- Carries the nose of a handheld fibre microscope on its optical block. Datum: the front end, on the optical axis.
- Nose: a 9.7 mm round stem, bonded in; its rear end lies 12.2 mm behind the datum.
- Block: its front face is 24.2 mm behind the datum, with an M11 x 0.5 socket threaded 8.2 mm deep and 9 mm deep in all.
- A lens tube of 7.95 mm slides through and must not touch.
- A loose nut, 9.8 mm in bore and 12 mm across its rear face, comes to rest against the front end.
- The case closes round it with a 14.2 mm bore, 13.4 to 15.2 mm behind the datum.
- Load: 50 N sideways, 35 mm ahead of the datum.
- Visible and handled, -10 to 40 °C. 4,000 a year.

Every feature is round, so this is a turned part, in 6061-T6 aluminium with black anodising. The outside is 14 mm, which leaves 0.1 mm all round in the case.

The nose seat is 9.75 mm, for a thin, even bond line. Behind it the bore narrows to 8.4 mm: that stops the nose at its depth and still clears the lens tube by more than 0.2 mm.

A 14 mm shoulder pulls up on the block's face and squares the barrel, while the 7.4 mm threaded end stays clear of the socket's bottom. A neck 10.2 mm in diameter and 1.1 mm long relieves the thread, so the shoulder can seat. It is also the weakest section: 50 N x 59 mm over 56 mm³ gives 53 MPa, well under the alloy's yield. A fine line is turned round the outside 7.9 mm from the front.

The model, in FreeCAD:

```python
"""Barrel."""

import FreeCAD as App
import Part
from FreeCAD import Vector

CHASSIS_X = (42, 108)
SOCKET_D = 11
NOSE_L = 30
BARREL_X, BARREL_D, BARREL_LINE = 17.8, 14, 7.9
NOSE_SEAT_D, BARREL_BORE, BARREL_THREAD_L, NECK_D, NECK_L = 9.75, 8.4, 7.4, 10.2, 1.1
BARREL_L = CHASSIS_X[0] - BARREL_X
BARREL = ((BARREL_D / 2 - 1, 0), (BARREL_D / 2, 0.8), (BARREL_D / 2, BARREL_L), (SOCKET_D / 2, BARREL_L),
          (SOCKET_D / 2, BARREL_L + BARREL_THREAD_L - 0.4), (SOCKET_D / 2 - 0.4, BARREL_L + BARREL_THREAD_L))


def turned(outline, bore):
    """A round piece from its outline (r, z) and a plain bore."""
    points = [*outline, (bore / 2, outline[-1][1]), (bore / 2, outline[0][1]), outline[0]]
    profile = Part.Face(Part.makePolygon([Vector(r, 0, z) for r, z in points]))
    return profile.revolve(Vector(0, 0, 0), Vector(0, 0, 1), 360)


nose_seat = Part.makeCylinder(NOSE_SEAT_D / 2, NOSE_L - BARREL_X)
line = turned(((BARREL_D, -0.25), (BARREL_D, 0.25)), BARREL_D - 0.3).translated(Vector(0, 0, BARREL_LINE))
neck = turned(((SOCKET_D, BARREL_L), (SOCKET_D, BARREL_L + NECK_L)), NECK_D)

barrel = turned(BARREL, BARREL_BORE).cut(nose_seat).cut(line).cut(neck).removeSplitter()

result = barrel
Part.show(result)
```
